- Backbone of a table candle stand with a drop snuffer. It joins post, candle stem and cross foot, gives the third ground contact, and holds the snuffer's pull ring.
- Datum: post axis, x = 0; heights from the table.
- Post: 8 mm round foot at x = 0.
- Cross foot: 30 mm wide strap, top face 29 mm up, 8 mm rivet at x = −34.
- Candle stem: 6 mm tenon at x = +121.
- Third ground contact: x = +165 or more.
- Ring: 6 mm rod on a chain that pulls it upward. Hold it with the rod's top 77 to 78 mm up at x = −88. The hand can lower it 18 mm, where it hangs plumb at x = −72, then swing it toward the post to free it. Let go there, it should find its seat again.
- Worst pull on the ring: 88 N upward.
- Room: x = −120 to +200.
- Dry rooms, soot and wax. 200 a year.

One S235 flat, 32 × 5 mm, does all of this. It is laser-cut with its taper in the outline, then bent and drilled, so no forging is needed.

At the post hole the ring's pull gives 88 N × 88 mm = 7.7 N m over (32 − 8) × 5²/6 = 100 mm³, or 77 MPa.

One end narrows to 11 mm and curls up into a hook of 15 mm inside radius. Its neck is 6 mm wide: 88 × 17.5 / 25 = 62 MPa in bending. The tip ends 15 mm below the crown, so 18 mm of pull frees the ring with 3 mm to spare. The tip is bevelled inside to a 0.6 mm edge at x = −68.6, nearer the post than a plumb ring, which therefore slides back under the crown.

The other end bends down 43 degrees and curls into a foot that touches the table at x = 173. The bends there have inside radii of 10 and 7.5 mm, at least 1.5 times the thickness.

The part in CadQuery (millimetres):

```python
"""Base bar. x = 0 is the post axis; z = 0 is the bar's underside, 29 mm above the table."""

from math import acos, cos, degrees, radians, sin
import cadquery as cq

HOLE_PLAY = 0.2  # the rivet and the tenon in their holes
STRAP_X = -34
ARCH_H = 29
BAR_W, BAR_T = 32, 5  # both ends keep the bar's thickness
TAPER_X, TAPER_R, HOOK_X, KNEE_X = -44, 60, -80, 133
HOOK_ROOT_W, HOOK_W, HOOK_TIP_W = 11, 6, 3
HOOK_POINT = 0.6  # the tip is bevelled inside, so that the ring slides on into the crown
HOOK_RISE_R, HOOK_NECK, HOOK_CROWN_R = 25.5, 5.5, 17.5  # a quarter turn, a straight and a half turn
KNEE_R, KNEE_ANGLE, TOE_R, TOE_ANGLE = 12.5, 43, 10, 180
FOOT_D = 8  # the whole foot goes through the bar, is peened tight and welded underneath
BASE_RIVET_D = 8
PAN_X = 121
TENON_D = 6


def around(centre, r, angle):
    """The point at radius r and angle around a centre."""
    return centre[0] + r * cos(radians(angle)), centre[1] + r * sin(radians(angle))


def slope(offset, r1, r2, angle):
    """The straight between two opposite bends that together step aside by offset."""
    return (offset - (r1 + r2) * (1 - cos(radians(angle)))) / sin(radians(angle))


BAR_HOLES = [(STRAP_X, BASE_RIVET_D + HOLE_PLAY), (0, FOOT_D), (PAN_X, TENON_D + HOLE_PLAY)]
NECK_X, RISE_Z = HOOK_X - HOOK_RISE_R, BAR_T / 2 + HOOK_RISE_R
CROWN_X, CROWN_Z, CROWN_IN = NECK_X + HOOK_CROWN_R, RISE_Z + HOOK_NECK, HOOK_CROWN_R - BAR_T / 2
POINT = (CROWN_IN + BAR_T - HOOK_POINT, 0)  # from the crown's centre; the bevel runs from here, tangent into the crown
BEVEL_ANGLE = degrees(acos(CROWN_IN / POINT[0]))

# the bar from above
edge = [(KNEE_X, BAR_W / 2), (TAPER_X, BAR_W / 2), (HOOK_X, HOOK_ROOT_W / 2)]
bar = (
    cq.Workplane("XY")
    .polyline(edge + [(x, -y) for x, y in reversed(edge)])
    .close()
    .extrude(BAR_T)
    .edges("|Z")
    .edges(">>X[1]")
    .fillet(TAPER_R)
)

# the third foot
knee = (KNEE_X, BAR_T / 2 - KNEE_R)
knee_end = 90 - KNEE_ANGLE
toe = around(
    around(knee, KNEE_R + TOE_R, knee_end),
    slope(ARCH_H, KNEE_R, TOE_R, KNEE_ANGLE),
    -KNEE_ANGLE,
)
toe_start = 270 - KNEE_ANGLE
toe_mid, toe_end = toe_start + TOE_ANGLE / 2, toe_start + TOE_ANGLE
knee_out, knee_in = KNEE_R + BAR_T / 2, KNEE_R - BAR_T / 2
toe_out, toe_in = TOE_R + BAR_T / 2, TOE_R - BAR_T / 2
foot = (
    cq.Workplane("XZ")
    .moveTo(KNEE_X, BAR_T)
    .threePointArc(around(knee, knee_out, 90 - KNEE_ANGLE / 2), around(knee, knee_out, knee_end))
    .lineTo(*around(toe, toe_in, toe_start))
    .threePointArc(around(toe, toe_in, toe_mid), around(toe, toe_in, toe_end))
    .lineTo(*around(toe, toe_out, toe_end))
    .threePointArc(around(toe, toe_out, toe_mid), around(toe, toe_out, toe_start))
    .lineTo(*around(knee, knee_in, knee_end))
    .threePointArc(around(knee, knee_in, 90 - KNEE_ANGLE / 2), (KNEE_X, 0))
    .close()
    .extrude(BAR_W / 2, both=True)
)
bar = bar.union(foot)

# the hook narrows to its tip
rise_x, rise_z = around((HOOK_X, RISE_Z), HOOK_RISE_R, 225)
root = cq.Vector(HOOK_X, 0, BAR_T / 2)
neck_start = cq.Vector(NECK_X, 0, RISE_Z)
neck_end = cq.Vector(NECK_X, 0, CROWN_Z)
crown_top = cq.Vector(CROWN_X, 0, CROWN_Z + HOOK_CROWN_R)
tip = cq.Vector(CROWN_X + HOOK_CROWN_R, 0, CROWN_Z)
hook = [
    cq.Edge.makeThreePointArc(root, cq.Vector(rise_x, 0, rise_z), neck_start),
    cq.Edge.makeLine(neck_start, neck_end),
    cq.Edge.makeThreePointArc(neck_end, crown_top, tip),
]
widths = [HOOK_ROOT_W, HOOK_W, HOOK_W, HOOK_TIP_W]
for k, path in enumerate(hook):
    start, end = [
        cq.Workplane(cq.Plane(path.positionAt(t), (0, 1, 0), path.tangentAt(t))) for t in (0, 1)
    ]
    bar = bar.union(
        start.rect(widths[k], BAR_T)
        .copyWorkplane(end)
        .rect(widths[k + 1], BAR_T)
        .sweep(path, multisection=True)
    )

# the bevel
bevel = (
    cq.Workplane("XZ", origin=(CROWN_X, 0, CROWN_Z))
    .polyline([(0, 0), (POINT[0], -BAR_T), POINT, around((0, 0), CROWN_IN, BEVEL_ANGLE)])
    .close()
    .extrude(HOOK_W, both=True)
)
bar = bar.cut(bevel)

for x, d in BAR_HOLES:
    bar = bar.cut(cq.Workplane("XY").center(x, 0).circle(d / 2).extrude(BAR_T))

result = bar
```
